- Stirrer shaft that hangs from the lid into a glass culture vessel; nothing supports its lower end. Up to 800 rpm, 0.4 N m.
- Datum: the lid's top face, z up.
- Two 12 x 24 x 6 mm ball bearings, at z 5 to 11 and 43 to 49, kept on by 12 x 1 mm circlips at their outer faces (groove 11.5 x 1.1 mm).
- A dry PTFE lip seal for 12 mm, from z -14.5 to -7.5. The shaft is pushed through it from above.
- A greased rubber lip seal for 12 mm, from z 51 to 56, put on from above.
- A coupling hub with an 8 mm bore, from z 57 to 67, with a set screw.
- Two impellers of about 0.16 kg, 12.05 mm bore, normally at z -416 and -295. The user slides them along and clamps them.
- A gas pipe lies below z -456.
- Culture, steam at 121 °C.
- 300 a year.

Torque hardly matters here: 0.4 N m gives about 5 MPa in the 8 mm end with its flat. Whirling does. Stiffness goes with the fourth power of diameter, so a 10 mm shaft would have only 48% of this one's. At 12 mm I estimate a critical speed of 1,020 rpm in the worst case, with both impellers pushed together at the end; this is still to be tested.

The material is 316, for the culture. The shaft is turned, then ground to js5 and Ra 0.4, since bearings and dry lips run on it.

It keeps 12 mm from z 57 down to -437.3, so the impellers can slide along it; the end, at z -441, stays 15 mm above the gas pipe. A cone there opens the PTFE seal's lips on the way in. It stands at 15° to the axis, from 10 mm at the tip to 12 mm over a length of 3.7 mm, with its edges rounded to 1 mm and polished. Shaft seals want 15 to 30°; a plain 1 mm chamfer, at 45° and with sharp edges, could fold or nick the lips. At the top there is no room for such a cone, so the rubber seal goes on over a thin taper sleeve.

The circlip grooves lie at z 3.9 to 5 and 49 to 50.1, and hold both bearings between them. The top steps down to 8 mm for the hub, with a milled flat, 8 mm long, for its set screw.

CAD program (build123d, mm):

```python
"""Shaft."""

from build123d import *

LID_TOP = 528
SPIGOT_TOP = 56
BEARING_W = 6
BEARING_ZS = (5, 43)
CLIP_GROOVE = 11.5
CLIP_SLOT = 1.1
SHAFT_D, SHAFT_END, TANG_D, TANG_FLAT, FLAT_L = 12, 87, 8, 3.5, 8
LEAD_D, LEAD_IN, LEAD_BLEND = 10, 3.7, 1  # a polished cone of 15 degrees opens the PTFE seal's lips; diameter at its tip, length and edge radius
HUB_L = 10
TANG_Z = SPIGOT_TOP + 1
SHAFT_TOP = TANG_Z + HUB_L
ABOVE = (Align.CENTER, Align.CENTER, Align.MIN)
CUT = Mode.SUBTRACT


def turned(*profile, mode=Mode.ADD):
    """Revolves corners (diameter, z) about Z into the part being built."""
    with BuildPart() as body:
        with BuildSketch(Plane.XZ):
            with BuildLine():
                Polyline(*dict.fromkeys((d / 2, z) for d, z in profile), close=True)
            make_face()
        revolve(axis=Axis.Z)
    add(body.part, mode=mode)


def barrel(d, z0, z1, low=0, high=0, mode=Mode.ADD):
    """A round step from z0 up to z1, its low and high edges chamfered; a negative chamfer flares, as at a bore's mouth."""
    turned((0, z0), (d - 2 * low, z0), (d, z0 + abs(low)), (d, z1 - abs(high)), (d - 2 * high, z1), (0, z1), mode=mode)


def tube(d, wall, z0, z1):
    with BuildPart() as body:
        barrel(d, z0, z1)
        barrel(d - 2 * wall, z0, z1, mode=CUT)
    return body.part


CLIP_ZS = (BEARING_ZS[0] - CLIP_SLOT, BEARING_ZS[1] + BEARING_W)

with BuildPart() as shaft:
    with BuildSketch(Plane.XZ) as half:
        end, r = SHAFT_END - LID_TOP, SHAFT_D / 2
        Polygon((0, end), (LEAD_D / 2, end), (r, end + LEAD_IN), (r, TANG_Z - 0.8), (r - 0.8, TANG_Z), (0, TANG_Z), align=None)
        fillet(half.vertices().filter_by(lambda v: v.X > 1).sort_by(Axis.Y)[:2], LEAD_BLEND)
    revolve(axis=Axis.Z)
    barrel(TANG_D - 0.03, TANG_Z, SHAFT_TOP, high=0.5)
    for z in CLIP_ZS:
        add(tube(SHAFT_D, (SHAFT_D - CLIP_GROOVE) / 2, z, z + CLIP_SLOT), mode=CUT)
    with Locations((TANG_FLAT + 1, 0, SHAFT_TOP - FLAT_L)):
        Box(2, TANG_D, HUB_L, align=ABOVE, mode=CUT)

result = shaft.part
```
